Please design the carrier for a pair of precision bearings in a test table's aluminium frame. There is one at each end of the axis, so eight a year.

Take the frame's seat face as zero, positive outward. Inward of it the housing bore is 250 mm; outward it opens to 310 mm for the motor. Twelve M8 threads lie on a 274 mm circle in the seat face.

The bearings measure 160 × 220 × 28 mm with 10 mm between them, and stand from −53 to +13. They have non-contact seals of their own and are greased for life. The shaft beside them is 176 mm thick. A retainer closes the carrier from outside with a nose 219.9 mm in diameter and 3 mm long, under the same screws.

At one end the bearings are clamped along the axis; at the other they must slide 2.5 mm each way. The load is 4.5 kN in any direction. The frame warms by about 10 K, and the carrier must come out again for service.

Warm aluminium would let go of the bearings: a 220 mm seat opens by 220 × 11 × 10⁻⁶ × 10 = 0.024 mm more than the steel rings grow. A steel carrier keeps their fit, and its flange and screws hold it in the frame.

The seat is 74 mm long: 66 for the pair, 2.5 of float at each end and 3 for the retainer's nose. Both ends of the axis use the same piece; where the bearings must be clamped, a 2.5 mm ring on each side fills the float.

A lip at the inner end stops the outer rings. Its 178 mm bore clears the shaft by 1 mm all round, so it doesn't rub. That gap stops only coarse dirt; the bearings' own seals keep out the dust. The wall is 15 mm, and the 298 mm flange passes the 310 mm motor bore.

Four extra M8 threads in the flange push against the seat face and jack the carrier out. It is turned from C45 hollow bar, with seat and pilot ground.

CAD program (CadQuery, mm):

```python
"""Yaw cartridge."""

import cadquery as cq

LEAD_IN = 1
PILOT_PLAY = 0.06
RETAINER_NOSE = 3
LIP = 12
FLOAT = 2.5  # room each side of the outer rings, at the floating end of yaw and roll

rings = (160, 220, 28, 9)  # bore, outside, width, thickness of a ring
first = 522  # station of the inboard bearing
gap = 10  # between the two bearings
cartridge = (250, 298, 575)  # pilot, flange, station of the flange's seat
screw_circle = 274

last = first + 2 * rings[2] + gap
neck = rings[0] + 2 * rings[3] - 2
outer_land = rings[1] - 2 * rings[3] + 2

# z = 0 under the flange. The seat is longer than the pair of bearings, which floats in it.
floor = cartridge[2]
pilot = (cartridge[0] - PILOT_PLAY) / 2
flange = cartridge[1] / 2
seat = rings[1] / 2
land = outer_land / 2
bore = (neck + 2) / 2
lip = first - LIP - floor
shoulder = first - FLOAT - floor
top = last + FLOAT + RETAINER_NOSE - floor

body = (
    cq.Workplane("XZ")
    .polyline([
        (bore + 0.5, lip),
        (pilot - LEAD_IN, lip),
        (pilot, lip + LEAD_IN),
        (pilot, 0),
        (flange - LEAD_IN, 0),
        (flange, LEAD_IN),
        (flange, top - LEAD_IN),
        (flange - LEAD_IN, top),
        (seat + LEAD_IN, top),
        (seat, top - LEAD_IN),
        (seat, shoulder),
        (land, shoulder),
        (land, shoulder - 3),
        (bore, shoulder - 3),
        (bore, lip + 0.5),
    ])
    .close()
    .revolve(360, (0, 0, 0), (0, 1, 0))
)

# For its screws, and four threads for jacking it out again.
result = (
    body
    .faces(">Z").workplane(origin=(0, 0, 0))
    .polarArray(screw_circle / 2, 15, 360, 12)
    .hole(9, top)
    .faces(">Z").workplane(origin=(0, 0, 0))
    .polarArray(screw_circle / 2, 0, 360, 4)
    .hole(8, top)
)
```
